Either end of an inspection ROV's pressure hull, 40 a year, stands 2.5 MPa under water. From its inner face (x) and axis (y, z) in mm, it ends at x 217, receives a 99.94×15 O-ringed spigot at each end, clocked by 3 mm pins at (0, 53.5) and (−26.8, 46.3), cools a 6 thick tray reaching y ±48, clears 6 mm rods at (±54, 35) and (±45, −46), and earths a lug at x 193, z 43. Neighbours sit on flats at y ±57 and z ±60: per side (x, z), M10×1 sockets at (87/122/157, 12) and (105/140, −24), an arm at (55, −28/23) and a rail at (29/89/149/209, −54); above (x, y), posts at (20/185, ±17.5); below, M12×1 connectors at (70/110, 0), M20×1.5 at (164, 0), posts at (23/165, ±45), a block at (196, ±35) on the bow hull only, an anode at (23, −20) on the stern hull only, and accessories at (101/124, 45).

Flat seats on every side, a sealed bore and good heat flow lead to 6061-T6 milled from solid. At 40 a year that needs no casting pattern.

The main bore is 99 mm, opened to 100 mm for 16 mm at each end, where the O-rings seal. Thirty-degree mouths lead the rings in. Two flats in the bore hold the tray's 6.3 mm keyways. Their floors lie at 48 mm, inside the 50 mm seal radius, so broach and tray never touch the seats.

The lower rods lie in open side slots. Between slot and seal mouth the wall falls to about 4.9 mm: 2.5 × 55.9 / 4.9 = 28.5 MPa in ring compression, with the outer radius at the slot's corner, well below yield. Two pockets 8 mm deep lighten the underside.

No fastening hole from outside reaches the bore. A rib under the roof gives the earth screw metal without piercing the wall. Anodising protects the outside and the seal seats; keyways, earth face and, on the stern hull only, the anode seat are masked.

CAD program (CadQuery, mm):

```python
"""End hull. The origin lies on the hull's axis, 115 mm inboard of the inner face; x runs outward, z up."""

import math
import cadquery as cq

X, Y, Z = cq.Vector(1, 0, 0), cq.Vector(0, 1, 0), cq.Vector(0, 0, 1)
SIDES = (-1, 1)
COARSE = {2: 0.4, 3: 0.5, 4: 0.7, 5: 0.8, 6: 1.0, 10: 1.5}


def plain(at, way, d, depth, through=True):
    return [cq.Vector(p) for p in at], way, d, depth, 0, through


def tapped(at, way, d, depth, through=False, pitch=None):
    return [cq.Vector(p) for p in at], way, d, depth, pitch or COARSE[d], through


def polar(r, angle):
    return r * math.cos(math.radians(angle)), r * math.sin(math.radians(angle))


HULL_IN, HULL_OUT = 115, 332
HULL_HALF_W, HULL_HALF_H, HULL_TOP_FLAT = 57, 60, 24
HULL_BORE, BORE_FLAT_Y, BORE_CORNER_R = 99, 46.5, 10.5  # a flat on each side of the bore holds its keyway
RIB_X, RIB_Z, RIB_R, HULL_EARTH_Z = (225, 308), 45, 6.5, 43  # a rib under the roof takes the hull's earth screw in its bare end
SEAL_BORE = 100
SEAL_DEPTH = 16
ROD_SLOT_W = 12
ROD_SLOT_Y = 41
ROD_SLOT_Z = -44
HULL_POCKETS, HULL_POCKET_DEPTH = [(208, s * 28, 112, 18, 6.5) for s in SIDES], 8  # lighten the underside
RAIL_SCREW_Z = -54
RAIL_SCREW_X = [144 + 60 * i for i in range(4)]
POST_Y = 45
POST_X = (138, 280)
NOSE_X, NOSE_Y = 311, 35
FLOAT_POST_X, FLOAT_POST_Y = (135, 300), 17.5
RIGGER_X, RIGGER_SCREW_Z = 170, (-28, 23)
THRUSTER_PORTS = [(220, -24), (255, -24)]  # drive, lift
LIGHT_PORTS = [(202 + 35 * i, 12) for i in range(3)]  # upper, lower, skid
TETHER_X, AUX_X, ACCESSORY_SCREW_X = 279, (185, 225), (216, 239)
ANODE_X = 138
ANODE_Y = -20
KEYWAY_W, KEYWAY_Y = 6.3, 48  # carry an end tray and take its heat, 1.9 inside the seal seats; left bare
DOWEL_DEPTH = 6
DOWEL_R = 53.5
FRAME_DOWEL, DOWEL_SEAT_D = polar(DOWEL_R, 120), 2.97  # reamed under size for the press
HULL_SIDE_HOLES = {s: [
    tapped([(x, s * HULL_HALF_W, z) for x, z in LIGHT_PORTS], Y * -s, 10, 12, True, 1.0),
    tapped([(x, s * HULL_HALF_W, z) for x, z in THRUSTER_PORTS], Y * -s, 10, 18, True, 1.0),
    tapped([(RIGGER_X, s * HULL_HALF_W, z) for z in RIGGER_SCREW_Z], Y * -s, 5, 8.5),
    tapped([(x, s * HULL_HALF_W, RAIL_SCREW_Z) for x in RAIL_SCREW_X], Y * -s, 4, 6.2)] for s in SIDES}
HULL_DOWEL_HOLES = [plain([p], way, DOWEL_SEAT_D, DOWEL_DEPTH + 1, False) for p, way in (((HULL_IN, 0, DOWEL_R), X), ((HULL_OUT, *FRAME_DOWEL), X * -1))]
HULL_TOP_HOLES = [tapped([(x, s * FLOAT_POST_Y, HULL_HALF_H) for x in FLOAT_POST_X for s in SIDES], Z * -1, 5, 9.3)]
HULL_BOTTOM_HOLES = [
    tapped([(x, s * POST_Y, -HULL_HALF_H) for x in POST_X for s in SIDES], Z, 5, 10, True),
    tapped([(NOSE_X, s * NOSE_Y, -HULL_HALF_H) for s in SIDES], Z, 5, 11.5),
    tapped([(ANODE_X, ANODE_Y, -HULL_HALF_H)], Z, 5, 10.3),
    tapped([(x, POST_Y, -HULL_HALF_H) for x in ACCESSORY_SCREW_X], Z, 4, 10, True),
    tapped([(x, 0, -HULL_HALF_H) for x in AUX_X], Z, 12, 12, True, 1.0),
    tapped([(TETHER_X, 0, -HULL_HALF_H)], Z, 20, 13, True, 1.5)]
HULL_EARTH_HOLE = [tapped([(RIB_X[1], 0, HULL_EARTH_Z)], X * -1, 3, 7)]


def drill(body, *sets):
    """Cuts holes in the body. Under a blind thread the tap drill goes on for 1.5 pitches."""
    for at, way, size, length, pitch, through in sets:
        cuts = [(size, length)]
        if pitch and not through:
            cuts.append((round(size - pitch, 1), length + 1.5 * pitch))
        for d, depth in cuts:
            body = body.cut(cq.Compound.makeCompound([cq.Solid.makeCylinder(d / 2, depth, p, way) for p in at]))
    return body


def turned(profile):
    """Revolves corners (radius, x) about the hull's axis."""
    return cq.Workplane("XY").polyline([(x, r) for r, x in profile]).close().revolve(360, (0, 0, 0), (1, 0, 0))


def bore_section(ribbed):
    section = cq.Sketch().circle(HULL_BORE / 2).rect(2 * BORE_FLAT_Y, 2 * HULL_BORE, mode="i")
    if ribbed:
        section = section.push([cq.Location(cq.Vector(0, RIB_Z, 0), Z, 90)]).circle(RIB_R, mode="s").reset()
    return section.vertices().fillet(BORE_CORNER_R).reset()


shoulder = HULL_HALF_H - (HULL_HALF_W - HULL_TOP_FLAT)
hull = (
    cq.Workplane("YZ", origin=(HULL_IN, 0, 0))
    .polyline([
        (HULL_HALF_W, -HULL_HALF_H), (HULL_HALF_W, shoulder), (HULL_TOP_FLAT, HULL_HALF_H),
        (-HULL_TOP_FLAT, HULL_HALF_H), (-HULL_HALF_W, shoulder), (-HULL_HALF_W, -HULL_HALF_H)])
    .close()
    .extrude(HULL_OUT - HULL_IN)
)
hull = hull.cut(
    cq.Workplane("YZ", origin=(HULL_IN, 0, 0))
    .pushPoints([(s * (ROD_SLOT_Y + 10), ROD_SLOT_Z) for s in SIDES])
    .rect(20, ROD_SLOT_W)
    .extrude(HULL_OUT - HULL_IN)
)
hull = hull.cut(cq.Workplane("YZ", origin=(HULL_IN, 0, 0)).placeSketch(bore_section(False)).extrude(RIB_X[0] - HULL_IN))
hull = hull.cut(cq.Workplane("YZ", origin=(RIB_X[0], 0, 0)).placeSketch(bore_section(True)).extrude(RIB_X[1] - RIB_X[0]))

r, seat = HULL_BORE / 2, SEAL_BORE / 2
hull = hull.cut(turned([(0, HULL_IN), (seat + 1, HULL_IN), (seat, HULL_IN + 1.73), (seat, HULL_IN + SEAL_DEPTH), (0, HULL_IN + SEAL_DEPTH)]))
hull = hull.cut(turned([(0, RIB_X[1]), (r, RIB_X[1]), (r, HULL_OUT - SEAL_DEPTH), (seat, HULL_OUT - SEAL_DEPTH), (seat, HULL_OUT - 1.73), (seat + 1, HULL_OUT), (0, HULL_OUT)]))

for x, y, length, width, corner_r in HULL_POCKETS:
    hull = hull.cut(
        cq.Workplane("XY", origin=(x, y, -HULL_HALF_H))
        .rect(length, width)
        .extrude(HULL_POCKET_DEPTH)
        .edges("|Z")
        .fillet(corner_r)
    )

hull = hull.cut(cq.Workplane("YZ", origin=(HULL_IN, 0, 0)).rect(2 * KEYWAY_Y, KEYWAY_W).extrude(HULL_OUT - HULL_IN))
hull = drill(hull, *HULL_SIDE_HOLES[-1], *HULL_SIDE_HOLES[1], *HULL_TOP_HOLES, *HULL_BOTTOM_HOLES, *HULL_DOWEL_HOLES, *HULL_EARTH_HOLE)

result = hull
```
